Each rear wheel drive of a 400 kg concrete machine hangs from the end of a cross tube. Design the piece that joins them; 120 a year are needed. Sizes run from the wheel's axis, forward and up.

- Tube: 60 × 60, its end centred 140 forward and 65 up. A horizontal 6 mm gusset meets the inner face 65 to 71 up, from the tube to 30 behind the axis.
- Outside sits a bearing housing with a 120 flange, inside a reducer with a 115 flange. Both have 70 mm pilots and share four M8 screws on a 96 circle.
- Load: 1.7 kN upward, at worst 242 outboard of the outer face; drive torque 240 N m.
- A lifting arm pivots 50 forward and 132 up and points rearward. It is 400 long, with end radii of 44 and 25, and swings from 9° below level to 28° above. It overlaps this piece's plane by 2 mm.
- Fresh concrete stands 80 below the axis.

The load at 242 mm makes 1.7 × 242 = 411 N m of bending. Between the housing's flange and the tube, the cut for the arm narrows the plate to 102 mm, 10 mm thick. Taken wholly as bending, that makes 411,000 / 1,700 = 242 MPa. S355 keeps about a third of its yield in hand for bumps; S235 would yield. The plate is laser cut, as every feature goes straight through.

A 70.3 mm hole takes both pilots, so housing and reducer centre on the same edge, and four 9 mm holes pass their screws. The outline is a 68 mm radius round the axis, drawn up to the tube, and it stays 12 mm above the concrete. It reaches at least 8 mm past the tube's front, top and bottom, as a land for the weld.

The upper edge is cut to the arm's outline at its lowest position, plus 8 mm. That clears the arm but is too little for a finger, so the gap needs a guard.

The part in build123d (millimetres):

```python
"""Drive plate. From the wheel's axis, x runs rearward and y up."""

import math
from build123d import *

def sin(angle):
    return math.sin(math.radians(angle))


def cos(angle):
    return math.cos(math.radians(angle))


def circle_of(pcd, count, first=0):
    return [(pcd / 2 * cos(first + k * 360 / count), pcd / 2 * sin(first + k * 360 / count)) for k in range(count)]


CLEAR = {3: 3.4, 4: 4.5, 5: 5.5, 6: 6.6, 8: 9, 10: 11, 12: 13.5}  # ISO 273 medium
WHEEL_R = 280
MOUNT_T = 10
MOUNT_HOLE = 70.3
MOUNT_SCREWS = circle_of(96, 4, 45)
FRAME_Z = 375
CROSS_TUBE = 60
CROSS_Y = -140
SHAFT_Y = -50
SHAFT_Z = 412
ARM_L = 400
ROOT_R = 44
TIP_R = 25
ARM_ROOM = 8
RAISE_RANGE = (-9, 28)
Z = Vector(0, 0, 1)


def circles(points, d):
    """Cuts round holes out of the sketch."""
    with Locations(*points):
        Circle(d / 2, mode=Mode.SUBTRACT)


def rounded(*corners):
    """A convex outline drawn taut round (x, y, radius) corners, listed anticlockwise."""
    corners = [(Vector(x, y), r) for x, y, r in corners]
    normals = []
    for (a, ra), (b, rb) in zip(corners, corners[1:] + corners[:1]):
        normals.append((b - a).normalized().rotate(Axis.Z, -math.degrees(math.acos((ra - rb) / (b - a).length))))
    edges = []
    for k, (a, r) in enumerate(corners):
        b, rb = corners[(k + 1) % len(corners)]
        if r:
            edges.append(Edge.make_tangent_arc(a + normals[k - 1] * r, Z.cross(normals[k - 1]), a + normals[k] * r))
        edges.append(Edge.make_line(a + normals[k] * r, b + normals[k] * rb))
    return Face(Wire(edges))


front, back = CROSS_Y - CROSS_TUBE / 2, CROSS_Y + CROSS_TUBE / 2
top = FRAME_Z - WHEEL_R
with BuildPart() as plate:
    with BuildSketch():
        add(rounded((0, 0, 68), (58, 60, 10), (back, top, 8), (front, top, 8), (front, top - CROSS_TUBE, 8)))
        with Locations((SHAFT_Y, SHAFT_Z - WHEEL_R)):
            add(rounded((0, 0, ROOT_R + ARM_ROOM), (ARM_L * cos(RAISE_RANGE[0]), ARM_L * sin(RAISE_RANGE[0]), TIP_R + ARM_ROOM)), mode=Mode.SUBTRACT)
        circles([(0, 0)], MOUNT_HOLE)
        circles(MOUNT_SCREWS, CLEAR[8])
    extrude(amount=MOUNT_T)

result = plate.part
```
